Each of these lifts a quarter of a 91 g indoor aircraft, turning anticlockwise seen from above, at 17,000 rpm in the hover and 21,500 rpm at most, with about 2.5 W to spend in the hover. It is pressed by hand tool on a knurled 1.4 mm shaft; from the shaft's tip, a fixed bearing boss lies 4.75 mm below, a fixed pip over the axis 1.8 mm above, and guard bars 3.3 mm above, while pillars stand 31.8 mm from the axis. The rotor can rise 0.1 mm, crashes are frequent, and 400,000 are made a year.

Lift for little power wants the largest disc that fits. The blades reach 59.7 mm across, about 2 mm short of the pillars. Two blades are enough, and they mould in one straight pull.

Polypropylene bends in a crash where a stiffer plastic would snap. At 21,500 rpm a blade of 0.18 g, centred 16 mm out, pulls with about 15 N; over 3.2 mm² at its root that is 5 MPa.

The blades are up to 10.8 mm wide and cambered, 1.0 mm thick in the middle and 0.6 mm at the edges. Their twist falls from 25° near the hub to 13°, since the tip moves faster. The leading edge is the higher one.

The hub is 4.4 mm thick and 4.8 mm high. Its blind bore of 1.385 mm takes 3.8 mm of shaft, so it bottoms 0.95 mm above the boss. The hub's top stays 0.8 mm below the pip, with room for lift and for the gate's mark.

The model, in CadQuery:

```python
"""Propeller CCW."""

import math
import cadquery as cq

HAND_PRESS = 0.015
SHAFT_L = 15.5
SHAFT_Z = 0.4
SHAFT_TIP_D = 1.4
PROP_Z = 14.5
PROP_HUB_D, PROP_HUB_LOW, PROP_HUB_HIGH = 4.4, -2.4, 2.4
BLADE = ((1.2, 3.0, 24), (5.3, 5.8, 25), (9.4, 9.0, 23), (13.5, 10.6, 20), (17.6, 10.8, 18), (21.7, 10.0, 16),
         (25.8, 8.2, 14), (29.8, 3.4, 13))  # radius, width, twist
BLADE_EDGE, BLADE_T, CAMBER = 0.6, 1, 0.055


def make_propeller_ccw():
    """Two thin cambered blades; the leading edge is the higher one. It bottoms on the shaft, and about 25 N pull it off.
    z = 0 is halfway up the hub; the shaft's tip comes to z = 1.4."""
    sections = []
    for r, width, twist in BLADE:
        rise = width / 2 * math.tan(math.radians(twist))
        low, high = -BLADE_EDGE / 2, BLADE_EDGE / 2
        section = (
            cq.Workplane("YZ", origin=(r, 0, 0))
            .moveTo(-width / 2, low - rise)
            .threePointArc((0, CAMBER * width - BLADE_T / 2), (width / 2, low + rise))
            .lineTo(width / 2, high + rise)
            .threePointArc((0, CAMBER * width + BLADE_T / 2), (-width / 2, high - rise))
            .close()
        )
        sections.append(section.val())
    blade = cq.Workplane(obj=cq.Solid.makeLoft(sections))

    draft = math.tan(math.radians(1))
    hub = (
        cq.Workplane("XZ")
        .polyline([
            (0, PROP_HUB_LOW),
            (PROP_HUB_D / 2 + PROP_HUB_LOW * draft, PROP_HUB_LOW),
            (PROP_HUB_D / 2, 0),
            (PROP_HUB_D / 2 - PROP_HUB_HIGH * draft, PROP_HUB_HIGH),
            (0, PROP_HUB_HIGH),
        ])
        .close()
        .revolve(360, (0, 0, 0), (0, 1, 0))
        .faces(">Z").edges().fillet(0.6)
    )

    bore = (
        cq.Workplane("XY", origin=(0, 0, PROP_HUB_LOW))
        .circle((SHAFT_TIP_D - HAND_PRESS) / 2)
        .extrude(SHAFT_Z + SHAFT_L - PROP_Z - PROP_HUB_LOW)
    )
    lead_in_r = (SHAFT_TIP_D + 0.5) / 2
    lead_in = cq.Workplane(
        obj=cq.Solid.makeCone(lead_in_r, lead_in_r - 0.3, 0.3, pnt=cq.Vector(0, 0, PROP_HUB_LOW))
    )

    return (
        hub
        .union(blade)
        .union(blade.rotate((0, 0, 0), (0, 0, 1), 180))
        .cut(bore)
        .cut(lead_in)
    )


result = make_propeller_ccw()
```
